Operators start and reset a guided vehicle at its nose, often with gloves on. This part closes the nose opening and carries the controls.

Datum is the opening's centre.

- Opening: 276 × 132 mm. M4 threads lie outside it at x ±145, y ±69.
- The flat face round it is 309 mm wide and reaches 84 mm up and 87 mm down.
- Start and reset buttons: M22 barrels, 26 mm heads, nuts 26 mm across flats.
- Brake release button and status lamp: M16 barrels, 19 mm heads, nuts 20 mm across flats.
- A touchscreen with a 136 × 94 mm bezel sits recessed behind the part and must be reachable to its edges.
- The nuts must fit within the opening.
- Indoor use, wiped daily; painted to match the vehicle.
- Quantity: 60 a year.

Gloved hands decide the layout. The screen takes the middle, with start and reset on one side and the two small controls on the other. Start and reset are 76 mm apart, which leaves 50 mm between their heads, so one is not pressed with the other.

The window is 150 × 108 mm and leaves 7 mm round the bezel for a fingertip. It sits 8 mm above centre. Button holes are 22.3 and 16.2 mm, and all the nuts fall inside the nose opening.

At 304 × 152 mm the panel overlaps the opening by 14 mm at the sides and 10 mm above and below. That covers the M4 threads and still lies on the flat face.

It is a flat blank of 2 mm DC01, laser cut in one go and powder coated, with no bends. Left square, the cut edges would be sharp to a hand that wipes the panel or reaches through the window. So the edges of window and outline are chamfered by 0.3 mm, front and back, before coating.

The model, in OpenSCAD:

```openscad
// Control panel.

$fn = 96;
eps = 0.01;

clear_4 = 4.5;
skin = 2;
edge_break = 0.3;  // cut edges that a hand meets are chamfered so much before coating

// The panel's sizes; z is height above the floor.
control_w = 304;
control_h = 152;
control_z = 288;
control_r = 5;
screws = [290, 138];
window = [150, 108];
window_z = 296;
window_r = 2;
big = [[108, 330], [108, 254]];
small = [[-104, 276], [-104, 312]];


// Places at the corners of a rectangle.
module grid(dx, dy) {
    for (x = [-dx / 2, dx / 2], y = [-dy / 2, dy / 2])
        translate([x, y, 0]) children();
}

// Block with rounded corners; r1 and r2 replace the corner radius r at its bottom and top.
module rounded_block(size, r, h, r1, r2) {
    hull()
        grid(size[0] - 2 * r, size[1] - 2 * r)
            cylinder(h = h, r1 = r1, r2 = r2);
}

// Holes through the panel.
module pierce(points, d) {
    for (p = points)
        translate([p[0], p[1], -eps]) cylinder(h = skin + 2 * eps, d = d);
}

module button_holes() {
    pierce([for (p = big) [-p[0], p[1] - control_z]], 22.3);
    pierce([for (p = small) [-p[0], p[1] - control_z]], 16.2);
}

module outline() {
    size = [control_w, control_h];
    r = control_r;
    hull() {
        rounded_block(size, r, skin, r - edge_break, r - edge_break);
        translate([0, 0, edge_break])
            rounded_block(size, r, skin - 2 * edge_break, r, r);
    }
}

module window_cut() {
    r = window_r;
    flare = r + edge_break + eps;
    translate([0, window_z - control_z, 0]) {
        translate([0, 0, -eps])
            rounded_block(window, r, skin + 2 * eps, r, r);
        translate([0, 0, -eps])
            rounded_block(window, r, edge_break + eps, flare, r);
        translate([0, 0, skin - edge_break])
            rounded_block(window, r, edge_break + eps, r, flare);
    }
}

module control_panel() {
    // outline and window are chamfered; heads cover the round holes
    difference() {
        outline();
        window_cut();
        button_holes();
        grid(screws[0], screws[1]) pierce([[0, 0]], clear_4);
    }
}

control_panel();
```
